The top beam of a welding portal is a welded box. This is its front wall from mid-length to the right end, where it butts against the left half. Distances run from mid-length, heights from the wall's lower edge.

The wall is 220 mm high between the beam's underside and its roof, and ends at 2450. The column below begins at 1805. A pipe of 100 mm bore and 108 mm outside runs across inside the box at 1895, between this wall and the rear one. A lifting bar goes through it. Set its height; the rear wall follows yours. Hoses and cables along the beam reach up to 54 mm and must pass under the pipe.

Loads: 2.3 kN upward from the bar when the portal is lifted, 5.3 kN of shear during welding. Twelve a year.

In the box this wall mainly carries shear. With 6.35 mm S235 plate, 5.3 kN over 220 x 6.35 mm is 3.8 MPa, so thickness is there for stiffness and sound welds.

The opening has the pipe's own 100 mm bore, so the lifting bar slides through without a step and the pipe's end is welded against the wall's inner face. I put its centre at 122 mm. The pipe's underside is then at 68 mm, 14 mm above the hoses, and 48 mm of plate remain over the hole. Lifting shears that strip on two sides: 2300 / (2 x 48 x 6.35) = 3.8 MPa.

The plate is laser cut. The hole's rim and the open outer end are broken by 0.5 mm, because slings and hands touch them. The edge at mid-length stays square for the butt weld.

The part in FreeCAD (millimetres):

```python
"""Right beam web."""

import FreeCAD as App
import Part
from FreeCAD import Vector

T6 = 6.35
EDGE_BREAK = 0.5  # is ground off the cut edges that hands and hoses meet, on pieces too large to tumble
WEB = T6
BEAM_H = 220
BEAM_Y = 2450
LIFTING_HOLE = 100
LIFTING_AT = (1895, 122)

piece = Part.makeBox(BEAM_Y, BEAM_H, WEB)
piece = piece.cut(Part.makeCylinder(LIFTING_HOLE / 2, WEB + 2, Vector(*LIFTING_AT, -1)))

open_end = [e for e in piece.Edges if e.BoundBox.XMin > BEAM_Y - 0.01 and e.BoundBox.YLength > BEAM_H / 2]  # the open end
lifting_hole = [e for e in piece.Edges if isinstance(e.Curve, Part.Circle)]  # the lifting hole
piece = piece.makeChamfer(EDGE_BREAK, open_end + lifting_hole)

result = piece
Part.show(result)
```
